Half of a toy bicycle's crank: it carries the left foot and a gear, and joins the right half through the frame. Datum: crank axis at this half's inner face; z outward.

- Gear: z = 0 to −3.2; must turn with this piece. Its bore suits a 3.5 mm round with a flat 1.4 mm from the axis.
- Right half: socket from z = −3.2, 3.6 mm of engagement, 3.4 mm bore, flat 1.35 mm from the axis; two catch notches 0.2 mm deep, deepest at z = −6.0, facing ±x.
- Pedal axis at x = 8 mm; the flats face +y.
- Foot: 1.5 mm sheet with a 2.3 mm hole, inner face at z = 2.65. Outside it goes a push-on cap, 2 mm thick with a 1.94 mm bore, from z = 4.35.
- Radius at most 12 mm; a gearbox lies below.
- Stalled torque 7.5 mN m at 48 rpm running.
- Joined once, by hand, without glue.
- 5,000 a year.

The joint must spring once and the pedal must run dry in wood. Acetal does both, and injection moulding forms disc, pedal and plug in one piece.

The plug is 6.8 mm long: 3.2 mm for the gear and 3.6 mm for the socket. Its flat drives the gear and sets the angle to the other half. A 1 mm slot, 4.5 mm deep, splits the end into two prongs with 0.2 mm barbs. Each prong bends in by 0.25 mm on the way, a strain of about 4 %, and then catches. (The barb sits 3.7 mm from the slot's root, and the prong's outer skin 0.71 mm from its neutral axis: 3 × 0.25 × 0.71 / 3.7² = 3.9 %.)

A 22 mm disc, 1.2 mm thick, carries the pedal. A 4.2 mm boss holds the foot out and stops 0.1 mm short of it. The 2 mm pin runs on through foot and cap to a 2.1 mm bead, over which the cap clicks. At stall the foot pushes with 7.5 / 8 = 0.94 N, which is little for that pin.

Plug and boss are cored out, so the thick places don't sink.

The part in CadQuery (millimetres):

```python
"""Left pedal holder. Left: its plug carries the crank gear; the plug's two prongs spring into the right half and catch there."""

import math
import cadquery as cq

PLY = 3  # birch plywood of base, frame, battery and spacers
LIMB_PLY = 1.5  # the darker sheet of arms and legs
SIDE_PLAY = 0.2  # between pieces that turn side by side
DRAFT = 1
LEAD_IN = 0.3
SMALL_PIN_D = 2
CAP_T = 2
KNEE_PLAY = 1.1  # the pedals hold the lower legs so far off the thighs, and the left foot clear of the gearbox; the legs don't splay
SPACER_OUT = PLY / 2 + SIDE_PLAY
LIMB_OUT = SPACER_OUT + PLY + SIDE_PLAY
SHIN_OUT = LIMB_OUT + LIMB_PLY + KNEE_PLAY
FOOT_CAP_OUT = SHIN_OUT + LIMB_PLY + SIDE_PLAY
PEDAL_R = 8
DISC_D, DISC_T, PEDAL_BOSS_D, PEDAL_CORE_D = 22, 1.2, 4.2, 1.8
BEAD_D, BEAD_L = 2.1, 0.45  # on a pedal pin's end: the cap clicks over it
CRANK_FLOAT = 0.15
PLUG_D, PLUG_FLAT, PLUG_DEPTH, PLUG_CORE_D = 3.5, 1.4, 3.6, 1.2  # the flat drives the gear and keeps the pedals opposite
PRONG_GAP, PRONG_L, BARB, BARB_NOSE, BARB_LAND = 1, 4.5, 0.2, 0.7, 0.2  # the plug's split end catches in its socket
CRANK_GEAR_FACE, CRANK_GEAR_HUB = 3, 0.2  # width of the gear's teeth, and how far its hub stands out beyond them
CRANK_OUT = PLY / 2 + CRANK_FLOAT
LEFT_DISC_OUT = CRANK_OUT + CRANK_GEAR_HUB + CRANK_GEAR_FACE


def round_or_flatted(diameter, flat=None):
    """A circle; with flat, it is cut off so far from its middle."""
    section = cq.Sketch().circle(diameter / 2)
    if flat:
        section = section.push([(0, flat + diameter / 2)]).rect(diameter, diameter, mode="s").reset()
    return section


def pedal_disc(disc_out):
    """A disc on z = 0 with its pedal on +x; the pedal's boss holds the foot out in the lower leg's plane."""
    boss, neck = SHIN_OUT - SIDE_PLAY / 2 - disc_out, FOOT_CAP_OUT + CAP_T - disc_out
    flank = (BEAD_D - SMALL_PIN_D) / 2
    disc = cq.Workplane().circle(DISC_D / 2).extrude(DISC_T).faces(">Z").edges().fillet(LEAD_IN)
    pedal = (
        cq.Workplane("XZ")
        .polyline([
            (0, 0),
            (PEDAL_BOSS_D / 2, 0),
            (PEDAL_BOSS_D / 2, boss),
            (SMALL_PIN_D / 2, boss),
            (SMALL_PIN_D / 2, neck),
            (BEAD_D / 2, neck + flank),
            ((BEAD_D - BEAD_L) / 2, neck + BEAD_L),
            (0, neck + BEAD_L),
        ])
        .close()
        .revolve(360, (0, 0), (0, 1))
        .translate((PEDAL_R, 0, 0))
    )
    core = cq.Solid.makeCone(
        PEDAL_CORE_D / 2,
        PEDAL_CORE_D / 2 - boss * math.tan(math.radians(DRAFT)),
        boss - DISC_T,
        pnt=cq.Vector(PEDAL_R, 0, 0),
    )
    return disc.union(pedal).cut(cq.Workplane(obj=core))  # cored against sink


def barbs(diameter, flat):
    """Two barbs, toward +x and -x, on a plug or in a socket whose end lies at z = 0 and which runs up from there."""
    r, crest, section = diameter / 2, BARB_NOSE + BARB_LAND, round_or_flatted(diameter + 4 * BARB, flat)
    barb = (
        cq.Workplane("XZ")
        .polyline([(0, 0), (r - 2 * BARB, 0), (r, BARB_NOSE), (r, crest), (r - 2 * BARB, crest + 2 * BARB), (0, crest + 2 * BARB)])
        .close()
        .revolve(360, (0, 0), (0, 1))
    )
    pair = barb.translate((BARB, 0, 0)).union(barb.translate((-BARB, 0, 0)))
    return pair.intersect(cq.Workplane().placeSketch(section).extrude(PLUG_DEPTH))


disc, catch = pedal_disc(LEFT_DISC_OUT), barbs(PLUG_D, PLUG_FLAT)
length = CRANK_GEAR_FACE + CRANK_GEAR_HUB + PLUG_DEPTH
plug = (
    cq.Workplane()
    .placeSketch(round_or_flatted(PLUG_D, PLUG_FLAT))
    .extrude(-length)
    .faces("<Z")
    .edges()
    .chamfer(LEAD_IN)
)
gap = (
    cq.Workplane("XZ", origin=(0, 0, -length))
    .slot2D(2 * PRONG_L, PRONG_GAP, 90)
    .extrude(PLUG_D, both=True)
)
holder = (
    disc.union(plug)
    .union(catch.translate((0, 0, -length)))
    .cut(gap)
    .cut(cq.Workplane().circle(PLUG_CORE_D / 2).extrude(-length))  # cored against sink
)

result = holder
```
